The cast base of an industrial robot is open underneath, and dust and splashes must not reach the cables inside. Please design the cover; we need 400 a year. Taking the floor as datum, the base has a round recess, Ø326, whose seat is 6 mm up. Inside the seat is an opening of Ø296. Six M4 threads, 8 mm deep, lie in the seat on Ø310, the first at 30°. Nothing, screw heads included, may touch the floor, since the base must stand on its own feet. The joint gets liquid sealant. The cover carries no load apart from an occasional dropped screw, and comes off for work on the cables.

A flat disc is enough, as there is no load and the sealant makes the joint. Steel DC01, 2 mm thick, is laser cut, which needs no press tool for 400 a year, and zinc plated against damp floors.

The disc is Ø322. That leaves 2 mm all round in the recess and covers 13 mm of seat for the sealant. Its underside sits 4 mm above the floor. A button-head M4 is 2.2 mm high, so 1.8 mm remains free below the heads.

Six 4.5 mm holes follow the threads on Ø310, with 3.75 mm of metal between each hole and the rim.

CAD program (build123d, mm):

```python
"""Floor plate. z = 0 is its underside, 4 mm above the floor; its top, z = 2, meets the seat."""

import math
from types import SimpleNamespace as Sizes
from build123d import *

X, Y, Z = Vector(1, 0, 0), Vector(0, 1, 0), Vector(0, 0, 1)
ALONG_Z = Plane.XY
DRAFT = 1.5
PITCH = {3: 0.5, 4: 0.7, 5: 0.8, 6: 1, 8: 1.25, 10: 1.5, 14: 1, 16: 1}  # M14 and M16 are the fine threads of fittings
PLUG_PITCH = 1  # DIN 906 taper plugs, M8 x 1 and M10 x 1
CLEAR = {3: 3.4, 4: 4.5, 5: 5.5, 6: 6.6, 8: 9, 10: 11}


def evenly(count, first=0):
    return [first + 360 * k / count for k in range(count)]


def polar(r, angle):
    return r * math.cos(math.radians(angle)), r * math.sin(math.radians(angle))


def ring(axis, h, pcd, angles):
    """Points on a pitch circle, h along a joint's axis."""
    return [axis.from_local_coords((*polar(pcd / 2, a), h)) for a in angles]


def tapped(points, way, m, depth, through=0, pitch=0):
    """Tapped holes; a blind one is drilled three pitches deeper."""
    pitch = pitch or PITCH[m]
    return Sizes(kind="tap", points=[Vector(p) for p in points], way=way, d=m, pitch=pitch, depth=depth, drill=round(m - pitch + 0.001, 1), drilled=through or depth + 3 * pitch, through=bool(through))


def plugged(points, way, depth, through, m=8):
    """Through holes for taper plugs."""
    return tapped(points, way, m, depth, through, PLUG_PITCH)


def port(axis, h, angle, mouth, end, m=8):
    """A plugged grease passage, drilled toward a joint's axis from the radius mouth to the radius end."""
    point, = ring(axis, h, 2 * mouth, [angle])
    passage = plugged([point], (axis.origin + axis.z_dir * h - point).normalized(), 11, mouth - end, m)
    passage.through = False  # it ends in the drill's point
    return passage


def drilled(points, way, d, depth, wide=0, sunk=0):
    """Through holes, with a counterbore or spot face if it is wide and sunk."""
    return Sizes(kind="drill", points=[Vector(p) for p in points], way=way, d=d, depth=depth, wide=wide, sunk=sunk)


def reamed(points, way, d, depth, through=False):
    """H7 holes for dowels."""
    return Sizes(kind="ream", points=[Vector(p) for p in points], way=way, d=d, depth=depth, drill=d - 0.1, drilled=depth + (0 if through else 1), through=through)


R1 = Sizes(ratio=36.75, carrier=166, body=250, spigot=210, flange=250, nose=13, under=50, seat=75, length=86, inside=79, race=184, ball=14, out_pcd=130, out_m=10, out_bolts=evenly(9, 30), out_dowel=10,
           case_pcd=230, case_m=8, case_bolts=evenly(16, 11.25), case_dowel=180, dowel=8, hollow=57, sleeve=76, top=100, top_d=102, top_pcd=90, top_m=5, face_ring=105, pilot=100, ways=(88, 120))
TUBE_BOLTS = evenly(4, 45)
DOWEL_DEPTH = {8: 10, 6: 8, 4: 6}
TUBE_1 = Sizes(d=55, bore=47, flange=76, flange_t=6, pcd=66, length=178, ring_at=8, tip=51.2)
FOOT = 376
FOOT_T = 22
ANCHOR_PITCH, DOWEL_SPAN, DOWEL_X = 300, 348, 103
CONE_TOP = 144
J1_SEAT = 146
J1_UNDER = 122
DRAIN_AT = 135
DRAIN_FACE = 143
EARTH_ANGLE = -30
FLOOR_RECESS = 326
FLOOR_AT = 6
FLOOR_PCD = 310
FLOOR_T = 2
BOX_HALF = 113
BOX_BOTTOM = 14
BOX_BACK = 274
PLATE_SCREWS = [(y, z) for y in (-99, 99) for z in (27, 103, 179)] + [(-37, 27), (-37, 179)]
BOX_SIDE = Plane((0, BOX_HALF, BOX_BOTTOM), X, (0, *polar(1, DRAFT)))  # the far wall, which leans in
BASE = Sizes(
    anchors=drilled([(x * ANCHOR_PITCH / 2, y * ANCHOR_PITCH / 2, FOOT_T) for x in (-1, 1) for y in (-1, 1)], -Z, 22, FOOT_T, 33, 2),
    dowels=reamed([(x * DOWEL_X, y * DOWEL_SPAN / 2, 0) for x in (-1, 1) for y in (-1, 1)], Z, 10, FOOT_T, True),
    carrier=drilled(ring(ALONG_Z, J1_SEAT, R1.out_pcd, R1.out_bolts), -Z, CLEAR[R1.out_m], J1_SEAT - J1_UNDER),
    pin=reamed(ring(ALONG_Z, J1_SEAT, R1.out_pcd, [R1.out_dowel]), -Z, R1.dowel, DOWEL_DEPTH[R1.dowel]),
    tube=tapped(ring(ALONG_Z, J1_UNDER, TUBE_1.pcd, TUBE_BOLTS), Z, 4, 10),
    floor=tapped(ring(ALONG_Z, FLOOR_AT, FLOOR_PCD, evenly(6, 30)), Z, 4, 8),
    plate=tapped([(BOX_BACK, y, z) for y, z in PLATE_SCREWS], -X, 5, 9),
    drain=port(ALONG_Z, DRAIN_AT, 90, DRAIN_FACE, TUBE_1.d / 2 + 10, 10),
    air=tapped([BOX_SIDE.from_local_coords((235, -h)) for h in (42, 66)], -BOX_SIDE.z_dir, 14, 10, 10),
    user=tapped([BOX_SIDE.from_local_coords((235, -94))], -BOX_SIDE.z_dir, 16, 10, 10),
    earth=tapped(ring(ALONG_Z, J1_UNDER, R1.out_pcd, [EARTH_ANGLE]), Z, 6, 11),
    tooling=plugged(ring(ALONG_Z, CONE_TOP, 208, evenly(4, 45)), -Z, 12, 12),  # they hold the casting on the mill, and lie under the reducer
    **{f"{name}_{side}": tapped([(s * x, -way.Y * FOOT / 2, 11) for x in places for s in (-1, 1)], way, m, depth)
       for name, places, m, depth in (("lifting", [131], 10, 20), ("small", [73, 93, 113], 4, 6)) for side, way in (("near", Y), ("far", -Y))})


def round_face(d):
    with BuildSketch() as sketch:
        Circle(d / 2)
    return sketch.sketch.face()


face = round_face(FLOOR_RECESS - 4)
t = FLOOR_T
holes = [(CLEAR[4], [(p.X, p.Y) for p in BASE.floor.points])]
openings = ()

with BuildPart() as piece:
    with BuildSketch():
        add(face)
        for d, places in holes:
            with Locations(*places):
                Circle(d / 2, mode=Mode.SUBTRACT)
        for opening in openings:
            add(opening, mode=Mode.SUBTRACT)
    extrude(amount=t)

result = piece.part
```
